Left half of a helmet-shaped cat toy. Datum: ball centre, 28.8 mm above the floor.
- Visor: outside radius 30; rim 44.2 across, seated 19.2 ahead; four diagonal hooks, backs at radius 21.3, catching 11.8 ahead.
- Wheel: 39 across, axis 9.3 below, inner face 24.7 from the middle plane.
- Gear case: 6.8 spigot on that axis, ending at 23.6; two bosses for 2 mm tapping screws, tops at 21.1, placed 3.5 up and 10.3 fore and aft.
- Post: 6.3, vertical, in the middle plane; 50 N sideways, 43.8 up.
- Right half: rebate 1.4 deep, 0.8 under the skin; ring round the post, top 26.4 up at the post's axis.
- Rollers, 4 × 2.5, on 1.5 × 8 pins: 11.5 behind, 26.8 down; 15 ahead, 25.3 down.
- USB-C mouth: 29.55 behind, 3.1 down.
- Board nose: 11.4 × 1, reaching 28.35 behind, 1 down.

200,000 a year.

The worst load is the post's, because the seam runs through its hole. An eye 1.2 mm thick at its tip therefore reaches across the seam and round the post, about 0.15 above the right half's ring. With the post through both, a side load can spread the crown only by the post's play.

White ABS, moulded in a polished tool and drawn along the axle, gives the outside, the wheel well and the bosses in one shot. The eye closes round the post across that draw, so a slide at the crown must carry a 6.6 core for its hole and pull it upward as the tool opens, before the part is ejected. The wall is 1.3, with 1.6 at the well's floor and 1.8 in the seam's band. There a lip 0.9 wide and 1.2 high enters the rebate with 0.1 of room to the outer skin.

The well's floor stands 0.8 clear of the wheel. A 7.0 hole centres the shell on the gear case's spigot, and both screw heads are sunk by 1.5 so that the wheel passes over them. The visor lies on a 1.6 ledge, which takes bumps, and ribs behind it catch the hooks. The rollers' pins slip into blind 1.55 seats.

The part in FreeCAD (millimetres):

```python
"""Left shell. The origin is the ball's centre, with X to the back, Y up and Z along the axle to the wheel.
in_seam takes heights above the floor."""

from math import cos, degrees, radians, sin, tan
import FreeCAD as App
import Part
from FreeCAD import Vector

DRAFT = 1.0
RIB_DRAFT = 0.6
ROOT_R = 0.3  # half the radius in the corners of the ledge's notches
SHELL_R = 30.0
WALL = 1.3
AXLE_Z = 19.5
AXLE_DROP = 9.3
CENTRE_Z = AXLE_Z + AXLE_DROP
BELLY_Z = 2.0  # flat belly
WELL_R, WELL_FLARE, WELL_ROUND = 21.1, 14.0, 0.6
WELL_AT = 23.9
WELL_FLOOR = 1.6
LAP_WALL, LAP_BAND, LIP_W, LIP_H = 1.8, 7.0, 0.9, 1.2  # half lap in the seam, on a thicker band
LAP_ARCS = ((-34, -14), (4, 77), (103, 123))  # degrees up from the back
EYE_R, EYE_T, EYE_Z, EYE_PITCH = 5.3, 1.2, 56.0, 1.45  # an eye of each half goes round the post
RIB = 1.0
LEAD_IN = 0.3
PORT_W, PORT_H = 9.2, 3.5  # opening for a USB Type-C receptacle
PORT_PAD_Y, PORT_PAD_H = 27.8, 9.0  # the wall is thicker round it, clear of the socket's legs and their solder
FIT = 0.1  # gap between mouldings that locate each other
PLAY = 0.15  # play at each side
GATE_ROOM = 0.5  # for a gate's vestige on a piece that turns
CLEAR_D = 2.3
HEAD_ROOM_D = 4.4
SHELL_SCREWS = [(side * 10.3, 12.8) for side in (1, -1)]  # from the axle, behind the wheels
SHELL_SEAT_AT, SHELL_BOSS_AT, SHELL_BOSS_D = 22.4, 21.1, 7.4
VISOR_R = 22.1
VISOR_SEAT_Y, LEDGE_R, LEDGE_T = 19.2, 20.5, 1.6  # its rim lies on a ledge of the shell
VISOR_HOOK_R = 21.3
VISOR_CATCH_Y = 11.8
HOOK_WAY_Z, HOOK_WAY_H, CATCH_RIB_H = 15.0, 4.4, 5.8  # from the ball's centre
CATCH_RIB_AT = 12.5  # the ribs end in a land, 0.7 clear of the gear case's inner plate, which ends 11.8 from the seam
POST_D = 6.3
ROLLER_D, ROLLER_W, ROLLER_ROOM = 4.0, 2.5, 0.3
ROLLER_SLOT_W = ROLLER_W + GATE_ROOM + 2 * PLAY
REAR_ROLLER, FRONT_ROLLER = ROLLERS = (11.5, 2.0), (-15.0, 3.5)
ROLLER_PIN_L, ROLLER_BOSS_D = 8.0, 3.4
HEEL_R, HEEL_ANGLE = 24.0, 24.0
CHIN_R, CHIN_ANGLE = 18.0, -30.0  # it stands 1.4 proud of the ball under the visor
HEEL_Z, HEEL_RAMP, HEEL_WALL = 0.5, 18.0, 1.8
PIN_D = 1.5
OUTER_BEARING_D = 6.8
BOARD_Z = 27.3
BOARD_T = 1.0
NOSE_W, NOSE_Y = 11.4, 28.35
USB_H = 3.16
USB_Y = 26.15
USB_Z = BOARD_Z - USB_H / 2
ORIGIN, Z_DIR, FORWARD = Vector(0, 0, 0), Vector(0, 0, 1), Vector(-1, 0, 0)


def slope(length, angle=DRAFT):
    return abs(length) * tan(radians(angle))


def polygon(points):
    return Part.Face(Part.makePolygon(points + points[:1]))


def rectangle(at, width, height, z):
    """A wire round at, parallel to the seam."""
    x, y = at
    corners = [Vector(x + i * width / 2, y + j * height / 2, z) for i, j in ((-1, -1), (1, -1), (1, 1), (-1, 1))]
    return Part.makePolygon(corners + corners[:1])


def arch(centre, across, legs):
    """Half a disc round centre, on a rectangle. across: its radius to one side; legs: the way to its foot."""
    crown = centre - legs * (across.Length / legs.Length)
    arc = Part.Arc(centre + across, crown, centre - across).toShape()
    rest = Part.makePolygon([centre - across, centre - across + legs, centre + across + legs, centre + across])
    return Part.Face(Part.Wire([arc] + rest.Edges))


def peg(at, d, root, tip, draft=RIB_DRAFT):
    """A round boss or cored hole along Z: d across at its tip, and wider by its draft at its root."""
    base, way, length = Vector(*at, tip), Vector(0, 0, root - tip), abs(root - tip)
    if draft:
        return Part.makeCone(d / 2, d / 2 + slope(length, draft), length, base, way)
    return Part.makeCylinder(d / 2, length, base, way)


def rib(at, width, height, root, tip):
    """A rib along Z: width by height at its tip, and thicker by its draft at its root."""
    grow = 2 * slope(root - tip, RIB_DRAFT)
    top = rectangle(at, width, height, tip)
    foot = rectangle(at, width + grow, height + grow, root)
    return Part.makeLoft([top, foot], True, True)


def lead_in(at, d, mouth, inward, size=LEAD_IN):
    """A chamfer at the mouth of a bore that runs from z = mouth the way of inward."""
    return Part.makeCone(d / 2 + size, d / 2 - size, 2 * size, Vector(*at, mouth), Vector(0, 0, inward))


def in_seam(y, z):
    """A point of the product's middle plane, in a shell half's X and Y."""
    return y, z - CENTRE_Z


def swelling_centre(roller, radius, angle):
    """The centre of a sphere that touches the roller from outside, where its tread stands at that angle to the floor."""
    arm = radius - ROLLER_D / 2
    return in_seam(roller[0] - arm * sin(radians(angle)), roller[1] + arm * cos(radians(angle)))


def helmet(inset):
    """Half of the ball with its flat belly, its heel and its wheel well, inset below the skin. The chin and
    the heel's sole only thicken the wall."""
    spheres = [((0, 0), SHELL_R), (swelling_centre(REAR_ROLLER, HEEL_R, HEEL_ANGLE), HEEL_R - (HEEL_WALL - WALL if inset else 0))]
    underside = [(-SHELL_R, BELLY_Z + inset), (SHELL_R, BELLY_Z + inset)]
    if not inset:
        spheres.append((swelling_centre(FRONT_ROLLER, CHIN_R, CHIN_ANGLE), CHIN_R))
        sole = REAR_ROLLER[0] - HEEL_Z
        underside[1:] = (sole - (BELLY_Z - HEEL_Z) / slope(1, HEEL_RAMP), BELLY_Z), (sole, HEEL_Z), (SHELL_R, HEEL_Z)
    half = None
    for at, radius in spheres:
        ball = Part.makeSphere(radius - inset, ORIGIN, Z_DIR, 0, 90, 360)
        ball.rotate(ORIGIN, Z_DIR, 180)
        ball.translate(Vector(*at, 0))
        half = half.fuse(ball) if half else ball
    below = polygon([Vector(*in_seam(*point), 0) for point in [(SHELL_R, -AXLE_Z), (-SHELL_R, -AXLE_Z), *underside][::-1]])
    half = half.cut(below.extrude(Vector(0, slope(1), 1) * SHELL_R))
    floor, r = WELL_AT - inset * WELL_FLOOR / WALL, WELL_R + inset
    depth = SHELL_R + 1 - floor
    well = Part.makeCone(r, r + slope(depth, WELL_FLARE), depth, Vector(0, -AXLE_DROP, floor))
    rim = [e for e in well.Edges if abs(e.CenterOfMass.z - floor) < 0.01]
    return half.cut(well.makeFillet(WELL_ROUND + inset / 2, rim))


def visor_recess(reach):
    return Part.makeCylinder(VISOR_R + FIT, reach - VISOR_SEAT_Y, Vector(-VISOR_SEAT_Y, 0, 0), FORWARD)


def seam_openings(reach):
    """What passes through the seam, out to reach from the ball's centre: visor, rollers and socket."""
    behind_ledge = VISOR_SEAT_Y - LEDGE_T - RIB
    openings = [visor_recess(reach)]
    # the ledge's bore; its notches pass the hooks and clock the visor
    start, depth = Vector(-behind_ledge, 0, 0), VISOR_SEAT_Y - behind_ledge
    openings.append(Part.makeCylinder(LEDGE_R, depth, start, FORWARD))
    for way in (1, -1):
        notch = Part.makeBox(depth, HOOK_WAY_H, SHELL_R, Vector(-VISOR_SEAT_Y, way * HOOK_WAY_Z - HOOK_WAY_H / 2, 0))
        notch = notch.common(Part.makeCylinder(VISOR_HOOK_R + FIT, depth, start, FORWARD))
        corners = [e for e in notch.Edges
                   if abs(abs(e.CenterOfMass.y) - (HOOK_WAY_Z - HOOK_WAY_H / 2)) < 0.01 and e.CenterOfMass.z > HOOK_WAY_Z]
        openings.append(notch.makeFillet(2 * ROOT_R, corners))
    for roller in ROLLERS:
        slot = arch(Vector(*in_seam(*roller), -ROLLER_SLOT_W / 2), Vector(ROLLER_D / 2 + ROLLER_ROOM, 0, 0), Vector(0, -reach / 2, 0))
        openings.append(slot.extrude(Vector(0, 0, ROLLER_SLOT_W)))
    port = arch(Vector(USB_Y, USB_Z - CENTRE_Z, (PORT_W - PORT_H) / 2), Vector(0, PORT_H / 2, 0), Vector(0, 0, -PORT_W / 2))
    openings.append(port.extrude(Vector(reach - USB_Y, 0, 0)))
    return openings


def post_hole(reach):
    """Through the crown and both eyes, up to reach from the ball's centre."""
    start = EYE_Z - EYE_PITCH - EYE_T - CENTRE_Z
    return Part.makeCylinder(POST_D / 2 + PLAY, reach - start, Vector(0, start, 0), Vector(0, 1, 0))


def seam_lap(section, margin):
    """A band or lip between the openings, and margin longer at each end. section: (depth below the skin, z) points."""
    turn = degrees(margin / SHELL_R)
    arc = polygon([Vector(SHELL_R - depth, 0, z) for depth, z in section])
    laps = []
    for start, end in LAP_ARCS:
        lap = arc.revolve(ORIGIN, Z_DIR, end - start + 2 * turn)
        lap.rotate(ORIGIN, Z_DIR, start - turn)
        laps.append(lap)
    return laps


def shell_ribs():
    # the visor's ledge, the ribs that its hooks catch behind, the front roller's boss and the pad round the port
    hook_room = Part.makeCylinder(VISOR_HOOK_R + FIT, SHELL_R, ORIGIN, FORWARD)
    ribs = []
    for way in (1, -1):
        catch = rib((-VISOR_CATCH_Y - 2 * FIT - RIB / 2, way * HOOK_WAY_Z), RIB, CATCH_RIB_H, WELL_AT, CATCH_RIB_AT)
        ribs.append(catch.cut(hook_room))
    ribs.append(rib((LEDGE_T - VISOR_SEAT_Y - SHELL_R / 2, 0), SHELL_R, 2 * SHELL_R, SHELL_R, 0))
    ribs.append(peg(in_seam(*FRONT_ROLLER), ROLLER_BOSS_D, WELL_AT / 2, 0))
    ribs.append(rib(in_seam(PORT_PAD_Y + WALL, USB_Z), 2 * WALL, PORT_PAD_H, WELL_AT / 2, 0))
    room = helmet(WALL / 3)
    return [piece.common(room) for piece in ribs]


def post_eye(z, web_w, web_at):
    """A plate under the crown that reaches across the seam and round the post. A web ties it to the crown from web_at on."""
    at, root, nose = in_seam(0, z), 3 * EYE_R, 3 * LEAD_IN - EYE_R
    half_w = EYE_R + slope(root)
    arc = Part.Arc(Vector(EYE_R, 0, 0), Vector(0, 0, -EYE_R), Vector(-EYE_R, 0, 0)).toShape()
    sides = Part.makePolygon([Vector(-EYE_R, 0, 0), Vector(-half_w, 0, root), Vector(half_w, 0, root), Vector(EYE_R, 0, 0)])
    eye = Part.Face(Part.Wire([arc] + sides.Edges)).extrude(Vector(0, SHELL_R, 0))
    plate = rib(at, 3 * EYE_R, EYE_T, root, nose)
    edge = Part.makeLoft([rectangle(at, 3 * EYE_R, EYE_T, nose),
                          rectangle(at, 3 * EYE_R, EYE_T - 2 * LEAD_IN, -EYE_R - FIT)], True, True)
    eye = eye.common(plate.fuse(edge))
    eye = eye.fuse(rib(in_seam(0, z + WALL), web_w, 2 * WALL, root, web_at))
    return eye.common(Part.makeSphere(SHELL_R - WALL / 2))


shell = helmet(0).cut(helmet(WALL))
for piece in shell_ribs():
    shell = shell.fuse(piece)
for piece in seam_lap([(LIP_W, 0), (LAP_WALL, 0), (LAP_WALL + slope(LAP_BAND), LAP_BAND), (WALL, LAP_BAND)], RIB):
    shell = shell.fuse(piece)
skin = LAP_WALL - LIP_W
shell = shell.fuse(post_eye(EYE_Z, 2 * EYE_R + 6 * FIT, 0))
for piece in seam_lap([(skin, 0), (skin, LEAD_IN - LIP_H), (skin + LEAD_IN, -LIP_H), (LAP_WALL, -LIP_H), (LAP_WALL, 0)], 0):
    shell = shell.fuse(piece)
shell = shell.removeSplitter()
for opening in [*seam_openings(SHELL_R + 1), post_hole(SHELL_R + 1)]:
    shell = shell.cut(opening)

# blind seats of the rollers' pins: a slip fit
seat_d, mouth = PIN_D + FIT / 2, ROLLER_SLOT_W / 2
for roller in ROLLERS:
    shell = shell.cut(peg(in_seam(*roller), seat_d, mouth, ROLLER_PIN_L / 2 + 2 * FIT, 0))
    shell = shell.cut(lead_in(in_seam(*roller), seat_d, mouth, 1, 0.2))

# pocket for the board's nose, wider at the seam
nose_x, nose_y = NOSE_Y + 2 * FIT, BOARD_Z + BOARD_T / 2 - CENTRE_Z
nose_h = NOSE_W / 2 + PLAY
wide = BOARD_T / 2 + PLAY + LEAD_IN
narrow = wide - slope(nose_h, 3 * DRAFT)
pocket = polygon([Vector(nose_x, nose_y - wide, 0), Vector(nose_x, nose_y + wide, 0),
                  Vector(nose_x, nose_y + narrow, nose_h), Vector(nose_x, nose_y - narrow, nose_h)])
shell = shell.cut(pocket.extrude(Vector(-2 * WALL, 0, 0)))

# hole for the gear case's spigot, and two sunk screws
shell = shell.cut(peg((0, -AXLE_DROP), OUTER_BEARING_D + 2 * FIT, SHELL_BOSS_AT, WELL_AT, 0))
shell = shell.cut(lead_in((0, -AXLE_DROP), OUTER_BEARING_D + 2 * FIT, WELL_AT - WELL_FLOOR, 1))
for x, y in SHELL_SCREWS:
    at = (x, y - AXLE_DROP)
    shell = shell.fuse(peg(at, SHELL_BOSS_D, WELL_AT - WELL_FLOOR / 2, SHELL_BOSS_AT))
    shell = shell.cut(peg(at, HEAD_ROOM_D, WELL_AT, SHELL_SEAT_AT, DRAFT))
    shell = shell.cut(peg(at, CLEAR_D, SHELL_SEAT_AT, SHELL_BOSS_AT, 0))

result = shell.removeSplitter()
Part.show(result)
```
